This is the outer skin of a delivery robot's cargo door, which slides 270 mm straight down inside the body to open; 2,000 a year. Measured from the body's upright axis and the floor, it runs inside a felt-lined sill of 191 mm radius whose top is at 608 mm, and it shows between two side panels whose edges stand 137 mm either side of the middle. At the top it meets a fixed cap whose edge, seen from above, bows from 86 mm behind the axis at ±86 mm to 112 mm in the middle, and outside that turns back into two ears, through 124 mm at ±132 mm toward 190 mm at ±156 mm (corners before rounding by 20 and 45 mm), on a roof sloping 12.5 degrees down toward the guest. A steel carrier moves it, with its rear face 98 mm behind the axis and M4 clearance holes at ±145 mm, 625 and 770 mm up; guests see it close up, and may lean on its top with 200 N.

Front and lid are one piece, so that the opening reaches over the top edge and no joint shows. The front is a cylinder of 190.5 mm radius, which clears the felt by about 0.5 mm. The lid is a shallow dome on the roof's slope, joined by a 14 mm rounding.

I mould it in black polycarbonate, 3 mm thick, which takes a polish and stands knocks; the 200 N lean on the lid is to be tested. Drawn toward the guest, the curved front and sloping lid release by themselves.

The carrier's holes lie outside the visible width. So the skin has wings that run on behind the side panels, up to 790 mm, with four bosses reaching forward to the carrier. They take M4 heat-set inserts, and the bosses are cored so that the wall behind stays even.

The lid reaches 5 mm under the cap's edge and the skirt of the door ends at 596 mm, 12 mm below the sill, so neither gap shows light. The gate is down there too.

The part in build123d (millimetres):

```python
"""Door."""

import math
from functools import cache
from build123d import *

X, Y, Z = Vector(1, 0, 0), Vector(0, 1, 0), Vector(0, 0, 1)
SIDES = (1, -1)
FAR = 1200
WALL = 3
DRAFT = 0.6
FLOOR_Z = 303
DOOR_R = 190.5
TOP_TILT = 12.5
TOP = Plane((0, 0, 902), x_dir=X, z_dir=Z.rotate(Axis.X, -TOP_TILT))
BROW_Y, EARS, EAR_RADII = 112, [(86, 86), (132, 124), (156, 190), (156, 300)], (20, 45)  # the door's opening, in plan
LID_CROWN = 21
LID_R = 580
LID_REACH = 5
DOOR_Z = 596
DOOR_EDGE_Y = 108
BOSS_D, INSERT_HOLE, INSERT_L = 10, 5.6, 8  # bosses for M4 heat-set inserts, 6.3 over the knurl
SHEET_T = 2


def mirrored(*points):
    return [(s * p[0], *p[1:]) for p in points for s in SIDES]


HEAD_Z = 888
HEAD_TOP = HEAD_Z + SHEET_T
CARRIER_Y = 98
DOOR_SCREWS = mirrored((145, 625), (145, 770))


def at(point, way=Z, x_dir=None):
    """A place at point, with its z along way."""
    return Plane(point, x_dir=x_dir, z_dir=way).location


def both_sides(points):
    """An outline from its half at +x."""
    return [(-x, y) for x, y in reversed(points) if x] + list(points)


def block(xs, ys, zs, mode=Mode.ADD):
    with Locations((sum(xs) / 2, sum(ys) / 2, sum(zs) / 2)):
        Box(abs(xs[1] - xs[0]), abs(ys[1] - ys[0]), abs(zs[1] - zs[0]), mode=mode)


def keep(xs=(-FAR, FAR), ys=(-FAR, FAR), zs=(-FAR, FAR)):
    block(xs, ys, zs, Mode.INTERSECT)


def rods(points, way, d, length, mode=Mode.ADD):
    with Locations(*[at(p, way) for p in points]):
        Cylinder(d / 2, length, align=(Align.CENTER, Align.CENTER, Align.MIN), mode=mode)


def tapers(points, way, d, length, draft, mode=Mode.ADD):
    with Locations(*[at(p, way) for p in points]):
        Cone(d / 2, d / 2 + length * math.tan(math.radians(draft)), length, align=(Align.CENTER, Align.CENTER, Align.MIN), mode=mode)


def bosses(tips, way, within, cored_within):
    """Bosses for inserts, from their tips along way into a shell's wall, cored down to the wall."""
    with BuildPart() as cores:
        rods(tips, way, INSERT_HOLE, INSERT_L + 1)
        tapers(tips, way, INSERT_HOLE - 0.3, 60, -0.5)
        add(cored_within, mode=Mode.INTERSECT)
    with BuildPart() as part:
        tapers(tips, way, BOSS_D, 60, DRAFT)
        add(within, mode=Mode.INTERSECT)
        add(cores.part, mode=Mode.SUBTRACT)
    return part.part


def ear_outline(grow):
    """All that lies on the door's side of its opening, seen from above: a brow between two ears."""
    with BuildSketch() as outline:
        with BuildLine():
            ThreePointArc(*both_sides([(0, BROW_Y), EARS[0]]))
            Polyline(*EARS, *[(-x, y) for x, y in reversed(EARS)])
        make_face()
        for (x, y), radius in zip(EARS, EAR_RADII):
            fillet(outline.vertices().filter_by(lambda v: abs(v.Y - y) < 0.01), radius)
        if grow:
            offset(amount=grow, kind=Kind.INTERSECTION)
    return outline.sketch


def ear_prism(grow, lean=0):
    with BuildPart() as part:
        extrude(Pos(0, 0, FLOOR_Z) * ear_outline(grow), 700, dir=Z)
        if lean:
            draft(part.faces().filter_by(lambda f: abs(f.normal_at().Z) < 0.1), Plane.XY.offset(HEAD_TOP), -lean)
    return part.part


@cache
def door_body(inset):
    """An upright cylinder under a crowned lid."""
    with BuildPart() as part:
        with Locations(at((0, 0, DOOR_Z - 40), Z, -Y)):
            Cylinder(DOOR_R - inset, 450, align=(Align.CENTER, Align.CENTER, Align.MIN))
        with Locations(at(TOP.from_local_coords((0, 0, LID_CROWN - LID_R)), X, -Z)):
            Sphere(LID_R - inset, mode=Mode.INTERSECT)
        fillet(part.faces().filter_by(GeomType.SPHERE).edges(), 14 - inset)
    return part.part


def door_bosses():
    return bosses([(x, CARRIER_Y, z) for x, z in DOOR_SCREWS], Y, door_body(WALL / 2), door_body(WALL + 0.5))


def door_outline():
    """The lid reaches under the cap's edge; the wings, which carry the bosses, behind the side panels."""
    with BuildPart() as part:
        add(ear_prism(LID_REACH))
        block((-200, 200), (DOOR_EDGE_Y, 200), (DOOR_Z, DOOR_SCREWS[-1][1] + 20))
        keep(zs=(DOOR_Z, FAR))
    return part.part


with BuildPart() as part:
    add(door_body(0))
    add(door_body(WALL), mode=Mode.SUBTRACT)
    add(door_outline(), mode=Mode.INTERSECT)
    add(door_bosses())

result = part.part
```
